Inside a robot's wrist, a bevel gear is pressed on the end of the tool flange's 17 mm shaft. This piece keeps the gear from creeping off, and so keeps the flange from being pulled out.

Datum: the shaft's axis and its end face, z = 0, level with the gear's face.

- The shaft has an M4 thread on its axis.
- The gear's bore is 17 mm and its keyway 5 mm wide. Its teeth begin 12 mm from the axis.
- Another shaft, 20 mm thick, crosses in front. Its surface comes to z = 5 mm, and nothing may touch it.
- Outward pull on the flange: 250 N, about five times the payload's weight.
- It runs in grease. One per robot, 50 a year.

There are only 5 mm between the gear and the crossing shaft, so a screw head standing proud is out. I use a 4 mm disc with a countersunk M4, which leaves 1 mm free and still has metal under the cone of the head.

At 21 mm across, the disc laps the gear's face by 2 mm all round and stays 1.5 mm inside the teeth. Less the keyway, about 109 mm² bear on the gear, so 250 N press with only 2.3 MPa. Mild steel S235 is ample.

The disc is laser-cut from sheet, then drilled and countersunk in a jig to keep the hole central, and plated. Turning it from bar would gain nothing, since its rim locates nothing.

The model, in build123d:

```python
"""Flange washer. Screwed on the end of the flange's shaft, it backs the mitre gear, and so keeps the flange in the nose."""

import math
from build123d import *

FLANGE_WASHER = (21, 4)
Z = Vector(0, 0, 1)
CLEAR = {3: 3.4, 4: 4.5, 5: 5.5, 6: 6.6, 8: 9, 10: 11, 12: 13.5, 16: 17.5}
FEATURES = []  # the machined features of the pieces built so far, in their order


def note(kind, **sizes):
    FEATURES.append(dict(kind=kind, **sizes))


def polar(radius, angle):
    return radius * math.cos(math.radians(angle)), radius * math.sin(math.radians(angle))


def grid(xs, ys):
    return [(x, y) for x in xs for y in ys]


def bearing_of(a, b):
    return math.degrees(math.atan2(b[1] - a[1], b[0] - a[0]))


def hull(circles, grow=0):
    """The face that a band drawn round the circles (x, y, r) encloses."""
    circles = [(x, y, r + grow) for x, y, r in circles]
    if len(circles) == 1:
        return Face(Wire.make_circle(circles[0][2], Plane((*circles[0][:2], 0))))
    runs = []
    for a in circles:
        for b in circles:
            if math.dist(a[:2], b[:2]) > abs(a[2] - b[2]) + 1e-6:
                way = bearing_of(a, b) - math.degrees(math.acos((a[2] - b[2]) / math.dist(a[:2], b[:2])))
                u, v = polar(1, way)
                if all(c[0] * u + c[1] * v + c[2] <= a[0] * u + a[1] * v + a[2] + 1e-6 for c in circles):
                    runs.append((way % 360, a, b))
    runs.sort()
    rim = lambda c, way: Vector(*c[:2]) + Vector(*polar(c[2], way))
    edges = []
    for (way, a, b), (then, _, _) in zip(runs, runs[1:] + runs[:1]):
        edges += [Edge.make_line(rim(a, way), rim(b, way)), Edge.make_three_point_arc(rim(b, way), rim(b, way + (then - way) % 360 / 2), rim(b, then))]
    return Face(Wire(edges))


def disc(d, at=(0, 0)):
    return hull([(*at, d / 2)])


def corners(x0, y0, x1, y1, r):
    return [(x, y, r) for x, y in grid(sorted({x0 + r, x1 - r}), sorted({y0 + r, y1 - r}))]


def oblong(x0, y0, x1, y1, r=0):
    return hull(corners(x0, y0, x1, y1, r)) if r else outline([(x0, y0), (x1, y0), (x1, y1), (x0, y1)])


def outline(points):
    """A face through the points (x, y), or (x, y, r) where the corner is rounded."""
    face = Face(Wire.make_polygon([p[:2] for p in points]))
    for p in points:
        if len(p) > 2:
            face = face.fillet_2d(p[2], [face.vertices().sort_by_distance((*p[:2], 0))[0]])
    return face


def prism(face, z0, z1, plane=Plane.XY):
    return Solid.extrude(plane.offset(z0) * face, plane.z_dir * (z1 - z0))


def spun(points, axis=Plane.XY):
    """The solid that the section (r, z) sweeps round the plane's z axis."""
    return axis * Solid.revolve(Plane.XZ * outline(points), 360, Axis.Z)


def sink(section, at, way):
    add([spun(section, Plane(p, z_dir=way)) for p in at], mode=Mode.SUBTRACT)


def tip(d, point=140):
    return d / 2 / math.tan(math.radians(point / 2))


def drill(at, way, d, depth, through=True, counterbore=None, ream=False, countersink=0, point=140):
    """Holes from the points at, in a face that looks along way. A blind reamed hole has 2 mm of pilot hole under it."""
    wide, deep = counterbore or (d, 0)
    pilot = d - 0.2 * (ream and not through)
    end = depth + 2 * (pilot < d)
    mouth = [(countersink / 2, 0), (d / 2, (d - countersink) / 2)] if countersink else [(wide / 2, 0), (wide / 2, -deep), (d / 2, -deep)]
    section = [(0, 0), *mouth, (d / 2, -depth), (pilot / 2, -depth), (pilot / 2, -end), (0, -end - tip(pilot, point) * (not through))]
    note("hole", at=at, way=way, d=d, depth=depth, through=through, counterbore=counterbore, ream=ream, countersink=countersink)
    sink(list(dict.fromkeys(section)), at, way)


def sheet(thickness, face, *flanges, radius=None):
    """Bent sheet. The face lies on z = 0; a flange (a, b, legs) leaves it to the right of the line a to b, by legs (angle, flat length). A fourth number names the leg that it leaves instead."""
    radius, panels, bends, flat = radius or thickness, [(Plane.XY, Plane.XY)], [], [face]
    add(prism(face, 0, thickness))
    for a, b, legs, *parent in flanges:
        a, b = Vector(*a), Vector(*b)
        here, start = [Plane(p.location * Plane(a, (b - a).cross(Z), Z).location) for p in panels[sum(parent)]]
        width, along, run = (b - a).length, here.y_dir, 0
        for angle, length in legs:
            hinge = Axis(here.from_local_coords((0, 0, thickness + radius if angle > 0 else -radius)), along * -math.copysign(1, angle))
            add(Solid.revolve(here * Plane.YZ.location * oblong(0, 0, width, thickness), abs(angle), hinge))
            here = Plane(hinge.position + (here.origin - hinge.position).rotate(Axis((0, 0, 0), hinge.direction), abs(angle)), *(v.rotate(Axis((0, 0, 0), hinge.direction), abs(angle)) for v in (here.x_dir, here.z_dir)))
            add(prism(oblong(0, 0, length, width), 0, thickness, here))
            allowance = math.radians(abs(angle)) * (radius + 0.38 * thickness)
            bends.append((start.from_local_coords((run + allowance / 2, 0)), start.from_local_coords((run + allowance / 2, width)), angle))
            panels.append((here, Plane(start.from_local_coords((run + allowance, 0)), start.x_dir, Z)))
            run += allowance + length
            here = Plane(here.from_local_coords((length, 0)), here.x_dir, here.z_dir)
        flat.append(start * oblong(0, 0, run, width))
    note("sheet", thickness=thickness, radius=radius, flat=flat, panels=panels, bends=bends)


d, thick = FLANGE_WASHER
with BuildPart() as part:
    sheet(thick, disc(d))
    drill([(0, 0, thick)], Z, CLEAR[4], thick, countersink=9.2)

result = part.part
```
